- Joins a laser head's gas block to its ceramic nozzle holder and leads gas and beam down to it.
- Datum: the gas block's lower face, distances downwards.
- Gas block: thread M24 × 1, 10 mm deep, with an 18 mm bore behind it.
- Nozzle holder: outside thread M16 × 1, 6 mm long, above a 21 mm shoulder that must sit at 54 mm.
- A sensor socket with a 5.03 mm press-in body, 7 mm long, enters from the side at 11 mm. A thin wire runs from it inside to the holder.
- Beam: 11 mm wide 8 mm above the datum, 3 mm wide at 54 mm.
- Gas at 10 bar; spatter and heat from below.
- Below 26 mm, no wider than 35 mm.
- 300 a year.

The part is a pressure pipe that must stay slim near the work. It tapers from 29 mm at 18 mm below the datum to 23 mm at its lower end, just wider than the holder's shoulder.

The bore is 15 mm. That clears the beam and leaves room at the side for the sensor's wire. Above, an M24 × 1 thread with a relief groove screws into the block until a flange of 42 by 4 mm seats. Below, M16 × 1 is cut 8 mm deep for the holder's 6 mm.

A straight band of 30 mm holds the reamed 5 mm hole. Its wall is 7.5 mm there, enough for the socket's whole press length.

At 10 bar the end force is at most 1 MPa × 452 mm² = 452 N, little for walls of 3.5 mm or more. Stainless 303 resists spatter and rust, and it turns and threads well from bar.

CAD program (FreeCAD, mm):

```python
"""Sensor cone. z is its axis and points up; the gas block's lower face, the datum, lies at z = -138."""

import FreeCAD as App
import Part
from FreeCAD import Vector

LEAD_IN = 0.5


def stepped(steps, lead, inside=False):
    """Points (r, z) along steps (d, z from, z to, and the far d of a cone), with a chamfer on each outer corner."""
    line = [p for d, z0, z1, *far in steps for p in ((d / 2, z0), ((far or [d])[0] / 2, z1))]
    side, points = -1 if inside else 1, []
    for k, (r, z) in enumerate(line):
        other = k + (1 if k % 2 else -1)
        proud = not 0 <= other < len(line) or side * (r - line[other][0]) > 1.5 * lead
        pair = [(r - side * lead, z), (r, z + (-lead if k % 2 else lead))]
        points += (pair[::-1] if k % 2 else pair) if proud else [(r, z)]
    return points


def turned(outside, inside, lead=LEAD_IN):
    """A stepped profile, revolved about z."""
    skin = stepped(outside, lead)
    hollow = stepped(inside, lead, True)
    points = [Vector(r, 0, z) for r, z in skin + hollow[::-1]]
    section = Part.Face(Part.makePolygon(points + points[:1]))
    return section.revolve(Vector(0, 0, 0), Vector(0, 0, 1), 360)


SENSOR_CONE = [(23, -192, -156, 29), (30, -156, -142), (42, -142, -138), (22.4, -138, -136), (24, -136, -130)], [(16, -192, -184), (15, -184, -130)]
SOCKET_AT = Vector(-15, 0, -149)
SOCKET_D, SOCKET_DEPTH = 5, 9

# The socket hole starts 1 mm outside its mouth
socket_hole = Part.makeCylinder(SOCKET_D / 2, SOCKET_DEPTH + 1, SOCKET_AT - Vector(1, 0, 0), Vector(1, 0, 0))

result = turned(*SENSOR_CONE).cut(socket_hole)
Part.show(result)
```
